80,000 a year of these: the piece that closes the back of a moulded C13 mains outlet and carries its three contacts when a plug is pushed in with 60 N.

Datum is the outlet's centre on its back face, x along the strip, y across. The outlet's back is 15.8 x 23 mm. Four 2.5 mm pegs stand beside it at x ±10.3, y ±5, and reach 6 mm behind the face.

The contacts' feet stand 2 mm inside the back, in pockets 0.15 mm larger all round. They fill x -4.8 to 2.4, y ±2.85 (earth); x -2.4 to 4.8, y -9.85 to -4.15 (neutral); x -0.8 to 6.4, y 4.15 to 9.85 (live). Their tails leave rearwards within 4.8 mm squares centred at (-2.4, 0.45), (2.4, -7.45) and (1.6, 7.45). Creepage between poles must be 3 mm or more at 230 V.

The feet of live and earth are only 1.3 mm apart, so a flat lid would fail on creepage. This lid has pads 2 mm high that fill the pockets under the feet. The path from the earth tail up to the live foot becomes 1.3 + 2 = 3.3 mm.

It is a two-plate moulding in flame-retardant PA6: a plate 25.2 x 23 x 2 mm, with the pads on one side and no undercuts. The plate reaches past the outlet's back to the pegs, which pass through 2.7 mm holes and are hot-staked behind it. A 60 N push then puts 15 N on each peg.

The tails leave through 5.1 mm square windows, 0.15 mm clear all round. The windows cut away part of each pad, but the part beyond the tail stays and supports the foot.

CAD program (CadQuery, mm):

```python
"""C13 cap. z = 0 lies on its rear face, 2 behind the outlet's back; +z points into the outlet."""

import math
import cadquery as cq

# IEC 60320 C13, sheet F; the well takes a C14 shroud of up to 22.5 x 30.5
WELL = (23, 31)
BOSS = (15.8, 23)
RADIUS = 1.5
WALL = (-2.8, 2)
EARTH, NEUTRAL, LIVE = (-2, 0, 0), (2, -7, 180), (2, 7, 0)

SHELL = 1.1
DRAFT = 0.5
CAP_T, CAP_PAD = 2, 2
PEG_HOLE, PEG_EDGE, PEG_APART = 2.7, 2.3, 10  # four are hot-staked over each cap
CONTACT_T, CONTACT_R, CONTACT_GAP, CONTACT_PLAY = 0.8, 1.6, 4.1, 0.15
EYE = 2 * CONTACT_R
BUS_ASIDE = (CONTACT_GAP - EYE) / 2


def grown(size, by):
    return size[0] + 2 * by, size[1] + 2 * by


def spot(x, y, angle=0):
    return cq.Location((x, y, 0), (0, 0, 1), angle)


poles = [spot(*pole) for pole in (EARTH, NEUTRAL, LIVE)]


def foot_plan(grow):
    """A contact's U-shaped foot, seen from the front."""
    start, end = WALL[0], WALL[1] + CONTACT_R + CONTACT_T
    return (
        cq.Workplane("XY", origin=((start + end) / 2, 0, CAP_T))
        .rect(*grown((end - start, CONTACT_GAP + 2 * CONTACT_T), grow))
    )


start, end = WALL

outline = cq.Sketch().rect(WELL[0] + 2 * SHELL, BOSS[1]).vertices().fillet(RADIUS)
cap = cq.Workplane("XY").placeSketch(outline).extrude(CAP_T, taper=DRAFT)

# the peg holes widen upwards with the draft
peg_hole = cq.Solid.makeCone(
    PEG_HOLE / 2, PEG_HOLE / 2 + CAP_T * math.tan(math.radians(DRAFT)), CAP_T
)
pegs = (
    cq.Workplane("XY")
    .rarray(WELL[0] + 2 * (SHELL - PEG_EDGE), PEG_APART, 2, 2)
    .eachpoint(lambda loc: peg_hole.moved(loc))
)
cap = cap.cut(pegs)

pad = foot_plan(0).extrude(CAP_PAD).val()
for pole in poles:
    cap = cap.union(cq.Workplane(obj=pad.moved(pole)))

# windows for the tails
window = (
    cq.Workplane("XY", origin=((start + end) / 2, BUS_ASIDE, 0))
    .rect(*grown((end - start, EYE + 2 * CONTACT_T), CONTACT_PLAY))
    .extrude(CAP_T + CAP_PAD)
    .val()
)
for pole in poles:
    cap = cap.cut(cq.Workplane(obj=window.moved(pole)))

result = cap
```
